The wagging tail of a toy puppy is made in two halves. This is the left one; the right one carries the drive arm.

Datum: pivot axis and the joint plane between the halves.
- Swing: from upright to 24.5° back, 2.5 times a second.
- Left body shell: a 4.3 mm bearing bore starts 7.2 mm from the joint plane and is about 4.7 mm deep.
- Right half: pegs of 1.8 mm stand 1.8 mm past the joint, 9 and 20 mm above the pivot, the upper one 0.5 mm forward of it.
- Stop: a rib in the body lies ahead of the pivot, 7.5 to 13 mm from it along the rib's underside, and starts 0.3 mm from the joint plane. Its underside is on a line through the pivot, 21° above level. The tail must meet it just past its rearward end.
- The body's opening leaves 7 mm beside the joint plane.
- Loads: a hand pushes back with 50 N, centred 20 mm above the pivot, or pulls up with 70 N.
- 200,000 a year, white, indoors.

The push makes 50 N × 20 mm = 1 N m about the pivot, far too much for a toy's linkage, so this half takes it to the body. A lug reaches 12.5 mm forward, 4.4 mm wide and about 4.2 mm deep where it leaves the tail. Met at its end, it carries 80 N, and 80 × 6 mm on that section gives about 37 MPa. ABS yields near 45, so the margin is thin. A rib inside the shell backs the lug. Its upper face points 4° below level with the tail upright, so it meets the stop half a degree past the swing.

The rest is a hollow moulding with 1.5 mm walls. A 4 mm pivot runs in the 4.3 mm bore, and its 5.6 mm shoulder stops 0.2 mm short of the bearing. Two sockets of 1.85 mm line the halves up for cementing.

The part in build123d (millimetres):

```python
"""Tail left. The origin is where the pivot axis meets the joint plane; x runs rearward, y up and z out to the left."""

import math
from bisect import bisect
from collections import namedtuple
from functools import cache
from itertools import accumulate
from build123d import *

def sin(angle):
    return math.sin(math.radians(angle))


def cos(angle):
    return math.cos(math.radians(angle))


def polar(at, reach, angle):
    return at[0] + reach * cos(angle), at[1] + reach * sin(angle)


WALL = 2
DRAFT = 0.75
LIP, LIP_PLAY = 1, 0.1  # tongue and groove between half shells
PEG = 3
SMALL_PEG = 1.8
Lobe = namedtuple("Lobe", "at size blend full turn taper rise flare back", defaults=(0, 2.3, 0, 0, 0, 0.02, None))
Form = namedtuple("Form", "lobes pole spread net bend twist", defaults=((), 0))
HIP = (28, 37)
TAIL_AT, TAIL_WALL = (69, 46), 1.5
TAIL = Form(
    (Lobe((0, 0), (6.5, 6.5, 6)), Lobe((0, 12), (5.2, 12, 5), 4), Lobe((-1, 24), (3.6, 5.5, 3.6), 6, 2)),
    (0, 11), (9, 18, 7), (36, 12),
)
TAIL_PEGS, TAIL_REACH = [(0, 9), (-0.5, 20)], 22
TAIL_ARM, TAIL_ARM_X, TAIL_KNEES, TAIL_BEARING = (4.4, 4.4, 3.5), (-2.4, -15.55), (6, 11.5), (7.2, 10.5)
TAIL_PIVOT = 4
TAIL_LUG = (12.5, 184, 2.8, 4.6)
THROW, CRANK_TO_HIP, CRANK_WAY = 4, 18, 158
CRANK_TURN = 30
HOP_TURN = 50
CRANK = polar(HIP, CRANK_TO_HIP, CRANK_WAY)
CRANK_PIN, HOP_PIN = (polar(CRANK, THROW, turn) for turn in (CRANK_TURN, HOP_TURN))
LEVER_FACES = (18.8, 20.8)
LEVER_WAY, TAIL_WAY = (math.degrees(math.atan2(z - HIP[1], y - HIP[0])) for y, z in (HOP_PIN, TAIL_AT))
HIP_SWING, HIP_POSE = math.degrees(math.asin(THROW / CRANK_TO_HIP)), LEVER_WAY - CRANK_WAY
TAIL_SWING, TAIL_POSE = (math.degrees(math.asin(math.dist(HIP, TAIL_AT) / TAIL_REACH * sin(hip))) - hip for hip in (HIP_SWING, HIP_POSE))
FAR = 60  # past any piece


def post(at, d, z0, z1, draft=DRAFT):
    """A round post, d across at z0, that widens by its draft toward z1."""
    base, high = Plane((*at, z0), (1, 0, 0), (0, 0, z1 - z0)), abs(z1 - z0)
    if not draft:
        return Solid.make_cylinder(d / 2, high, base)
    return Solid.make_cone(d / 2, d / 2 + high * sin(draft) / cos(draft), high, base)


def bore(at, d, mouth, end, lead=0.3, draft=0):
    """A cored hole with a lead-in at its mouth; a seat is parallel, a socket narrows by its draft."""
    way = math.copysign(1, end - mouth)
    return post(at, d, mouth, end, -draft) + post(at, d - 0.2, mouth + way * (lead + 0.1), mouth - way * 0.1, 45)


def peg(at, d, root, tip, lead=0.3, draft=0):
    """A pin with a chamfered tip."""
    neck = tip - math.copysign(lead, tip - root)
    return post(at, d, root, neck, -draft) + post(at, d - 2 * abs(neck - root) * sin(draft) / cos(draft), neck, tip, -45)


def slab(face, z0, z1, draft=DRAFT):
    """A flat outline raised from z0 to z1, narrowing by its draft."""
    face, up = face if face.normal_at().Z > 0 else -face, Vector(0, 0, abs(z1 - z0))
    solid = Solid.extrude_taper(face, up, draft) if draft else Solid.extrude(face, up)
    return Pos(0, 0, z0) * (solid if z1 > z0 else solid.mirror(Plane.XY))


def polygon(points):
    return Face(Wire.make_polygon(points))


def bar(a, b, wide):
    way = math.degrees(math.atan2(b[1] - a[1], b[0] - a[0])) + 90
    return polygon([polar(a, wide / 2, way), polar(a, -wide / 2, way), polar(b, -wide / 2, way), polar(b, wide / 2, way)])


def outside(form, p):
    """Roughly how far the point p lies outside the form."""
    out = None
    for (a, b), (ra, rb, rc), blend, full, turn, taper, rise, flare, back in form.lobes:
        s, c, high = sin(turn), cos(turn), abs(p[2])
        q = ((p[1] - b) * c - (p[0] - a) * s) / rb
        plan = math.hypot(((p[0] - a) * c + (p[1] - b) * s) / ra / (1 + taper * math.tanh(q)), q)
        if rc < 0:
            out -= (rc if p[2] > 0 else back or 0) * max(1 - plan * plan, 0) ** 2 * (high / rise) ** full
            continue
        if back and p[2] < 0:
            gap = (math.hypot(plan, high / back) - 1) * min(ra, rb) + 0.02 * high - flare * rise
        else:
            gap = ((plan**full + (max(high - rise, 0) / rc) ** full) ** (1 / full) - 1) * min(ra, rb) + flare * (high - rise)
        out = gap if out is None else min(out, gap) - max(1 - abs(out - gap) / blend, 0) ** 3 * blend / 6
    return out


def slope(form, p):
    here = outside(form, p)
    return [(outside(form, [v + 0.001 * (i == k) * math.copysign(1, v) for i, v in enumerate(p)]) - here) / math.copysign(0.001, p[k]) for k in range(3)]


def reach(form, start, way, depth=0):
    """Where a line from a point inside the form comes to lie so deep under its surface."""
    near, far = 0, 75 / math.hypot(*way)
    for _ in range(18):
        p = [s + w * (near + far) / 2 for s, w in zip(start, way)]
        inside = outside(form, p) + (depth and depth * math.hypot(*slope(form, p))) < 0
        near, far = ((near + far) / 2, far) if inside else (near, (near + far) / 2)
    return p


def parting(form, a, b):
    """The height of the parting, which is level in this part."""
    return form.twist * b + sum(high * math.prod((a - k) / (at - k) for k, _ in form.bend if k != at) for at, high in form.bend)


def evenly(curve, start, end, count, fine):
    """The values from start to end that part a curve into so many equal lengths."""
    step = (end - start) / fine
    points = [curve(start + step * k) for k in range(fine + 1)]
    run = [0, *accumulate(map(math.dist, points, points[1:]))]
    spans = [(min(bisect(run, s := run[-1] * k / count), fine) - 1, s) for k in range(count + 1)]
    return [start + step * (k + (s - run[k]) / (run[k + 1] - run[k])) for k, s in spans]


@cache
def net(form, side):
    """Rings of points with their normals, from the rim to the pole, evenly spaced round the rim and along each meridian."""
    (count, rings), (ra, rb, rc) = form.net, form.spread
    spot = lambda t, up: reach(form, (*form.pole, 0), (ra * cos(t) * cos(up), rb * sin(t) * cos(up), side * (rc * sin(up) + 1e-9)))
    ways = evenly(lambda t: spot(t, 0), -90, 270, count, 360)[:-1]
    meridians = [[spot(t, up) for up in evenly(lambda up: spot(t, up), 0, 88, rings - 1, rings)] for t in ways]
    return [[(Vector(p), Vector(slope(form, p)).normalized()) for p in ring] for ring in zip(*meridians)]


def rings(form, side, depth):
    """The form's rings, so deep under its surface."""
    return [[p - n * depth for p, n in ring] for ring in net(form, side)]


def level(ring, z):
    return [Vector(p.X, p.Y, z) for p in ring]


def flattened(ring):
    middle = sum(ring, Vector()) / len(ring)
    normal = sum(((a - middle).cross(b - middle) for a, b in zip(ring, ring[1:] + ring[:1])), Vector()).normalized()
    return [p - normal * (p - middle).dot(normal) for p in ring]


def lofted(*groups, seam=0):
    """A solid through closed rings of points: smooth within each group, straight from one group to the next, flat at both ends."""
    groups = [[ring[seam:] + ring[:seam] for ring in group] for group in groups]
    groups[0][0], groups[-1][-1] = flattened(groups[0][0]), flattened(groups[-1][-1])
    wires = [[Wire(Edge.make_spline(ring, periodic=True, parameters=list(range(len(ring) + 1)))) for ring in group] for group in groups]
    faces = [Face(wires[0][0]), Face(wires[-1][-1])] + [Shell.make_loft(group).face() for group in wires if len(group) > 1]
    for a, b, (one, two) in zip(groups, groups[1:], zip(wires, wires[1:])):
        if max(abs(p.Z - a[-1][0].Z) for p in a[-1] + b[0]) < 1e-6:
            inner, outer = sorted((one[-1], two[0]), key=lambda wire: wire.length)
            faces.append(Face(outer, [inner]))
        else:
            faces.append(Shell.make_loft([one[-1], two[0]], ruled=True).face())
    return Solid(Shell(faces)).fix()


def bent(form, group):
    return [[p + Vector(0, 0, parting(form, p.X, p.Y)) for p in ring] for ring in group]


@cache
def skin(form, side, depth=0):
    """One half of a form as a solid, which runs on straight past the parting."""
    rim, above, *rest = rings(form, side, depth)
    below = [a + (a - b).normalized() * 1.6 for a, b in zip(rim, above)]
    surface = bent(form, [below, rim, above, *rest])
    return lofted([level(below, -side * FAR / 2)], surface)


def hollow(form, side, wall=WALL, lip=None):
    """The room in a half shell with all that lies past its rim, which is plain or has a "tongue" or a "groove"."""
    edge = lambda depth, z: level(rings(form, side, depth)[0], side * z)
    inner = rings(form, side, wall)
    if lip == "tongue":
        steps = [edge(LIP + LIP_PLAY / 2, 0), edge(LIP + LIP_PLAY, -LIP), edge(wall + 0.03, -LIP)]
        inner[0] = edge(wall, 0)
    elif lip == "groove":
        top = LIP + LIP_PLAY
        steps = [edge(LIP - LIP_PLAY / 2, 0), edge(LIP, top)]
        inner[:2] = [[a + (b - a) * ((side * top - a.Z) / (b.Z - a.Z)) for a, b in zip(*inner[:2])]]
    else:
        steps, inner[0] = [], edge(wall, 0.03)
    if form.bend:
        brim, *surface = bent(form, [edge(-0.8, 0.03), *inner])
    else:
        brim, surface = level([p + (p - Vector(form.pole)) * 0.5 for p in edge(0, 0)], 0 if lip else inner[0][0].Z), inner
    return lofted([level(brim, -side * FAR)], [brim], *([step] for step in steps), surface, seam=5)


def tail_arm():
    """The corners of the right half's drive arm; this half has none."""
    along, (inner, outer) = (0, *TAIL_KNEES, TAIL_REACH), TAIL_ARM_X
    return [Vector(*polar((0, 0), -far, TAIL_WAY - TAIL_POSE), x) for far, x in zip(along, (inner, inner, outer, outer))]


side = 1

(mouth, end), (far, way, deep, wide) = TAIL_BEARING, TAIL_LUG
tip = polar((0, 0), far, way)
with BuildPart() as room:
    add(hollow(TAIL, side, TAIL_WALL))
    add([post(at, 3.6, side * 0.03, side * FAR) for at in TAIL_PEGS], mode=Mode.SUBTRACT)
    if side < 0:
        add([peg(at, SMALL_PEG, -1, 1.8) for at in TAIL_PEGS], mode=Mode.SUBTRACT)
    else:
        add(slab(bar(*(polar((0, 0), r, way + 30) for r in (-far, far)), WALL), 0.2, far, -DRAFT), mode=Mode.SUBTRACT)  # rib behind the lug
with BuildPart() as half:
    add(skin(TAIL, side))
    add([post((0, 0), TAIL_PIVOT + 1.6, side * (mouth - 0.2), 0), peg((0, 0), TAIL_PIVOT, 0, side * end)])
    if side > 0:
        add(slab(polygon([(0, 0), tip, polar(tip, deep, way + 90), polar((0, 0), 2 * deep, way + 80)]), 0.2, wide))
    if side < 0:
        corners = tail_arm()
        for a, b, d in zip(corners, corners[1:], TAIL_ARM):
            add(Solid.make_cylinder(d / 2, (b - a).length, Plane(a, z_dir=b - a)))
            add(Pos(b) * Solid.make_sphere(d / 2 + 0.04))
        add(peg(tuple(corners[-1])[:2], PEG, TAIL_ARM_X[1], -LEVER_FACES[1] - 0.5))
    add(room.part, mode=Mode.SUBTRACT)
    if side > 0:
        add([bore(at, SMALL_PEG + 0.05, 0.03, 2.1) for at in TAIL_PEGS], mode=Mode.SUBTRACT)

result = half.part
```
